The aluminium arm of a belt tensioner is kept on its shaft by a fixed steel end plate, and something must slide between the two.

- Arm: flat machined face, 59 mm across.
- End plate: 58 mm across, 1.5 mm behind the arm's face.
- Shaft: 20 mm.
- The arm has an open 6.8 mm hole, 4 mm deep, used in assembly. Its centre is 24.25 mm from the shaft's axis and 153.8 degrees from the arm's centre line. It leads into the greased spring room and must be closed afterwards.
- Motion: 30 degrees at fitting, small fast swings in service. Sliding must not wear the aluminium.
- Load: a light, steady push from a squeezed O-ring; the spring gives no thrust.
- -40 to 120 C, grit outside. 100,000 a year.

A plastic washer slides on steel without harming it, and moulding lets it close the hole as well. It is PA6, 1.5 mm thick to fill the gap, 58 mm across like the end plate, with a 20.6 mm hole that clears the shaft.

A peg on one face enters the arm's assembly hole. It does two jobs: it shuts the hole, and it keys the washer to the arm, so that the sliding happens on the steel plate, bar the 0.3 mm of play that the peg has in its hole. The peg is 6.5 mm across in the 6.8 mm hole and 3 mm long, so it stays inside the 4 mm floor.

It is hollow, with a wall of about 1.3 mm. A solid peg would be a thick lump on a thin disc and would sink as it cools. The peg's sides have 1 degree of draft.

The part in CadQuery (millimetres):

```python
"""Thrust washer. Its peg shuts the arm's assembly hole and keys it to the arm, so that it slides on the steel end plate, bar the peg's play."""

from math import asin, cos, degrees, radians, sin
import cadquery as cq

ARM_ANGLE = 76
WINDING_HOLE, WINDING_AHEAD = 6.8, 4.3  # the arm's assembly hole, and how far its centre lies ahead of the block in the arm that the spring's end butts on
SHAFT_D = 20
PLATE_D = 58
WASHER_T = 1.5
PEG_H = 3
WIRE_W = 6.5
SPRING_D = 55
COILS = 5.5
SPRING_ANGLE = 60
COIL_R = (SPRING_D - WIRE_W) / 2
SPRING_TAIL = SPRING_ANGLE + 360 * (COILS % 1)


def polar(r, angle):
    return r * cos(radians(angle)), r * sin(radians(angle))


WINDING_AT = polar(COIL_R, SPRING_TAIL - ARM_ANGLE - degrees(asin(WINDING_AHEAD / COIL_R)))

peg = (
    cq.Workplane("XY", origin=(*WINDING_AT, WASHER_T))
    .circle(WINDING_HOLE / 2 - 0.15)
    .extrude(PEG_H, taper=1)
)

# The pocket narrows downwards from the peg's open end
pocket = (
    cq.Workplane(cq.Plane(origin=(*WINDING_AT, WASHER_T + PEG_H), xDir=(1, 0, 0), normal=(0, 0, -1)))
    .circle(WINDING_HOLE / 2 - WASHER_T)
    .extrude(PEG_H, taper=1)
    .faces("<Z")
    .edges()
    .fillet(0.4)
)

washer = (
    cq.Workplane("XY")
    .circle(PLATE_D / 2)
    .circle((SHAFT_D + 0.6) / 2)
    .extrude(WASHER_T)
    .union(peg)
    .cut(pocket)
)

result = washer
```
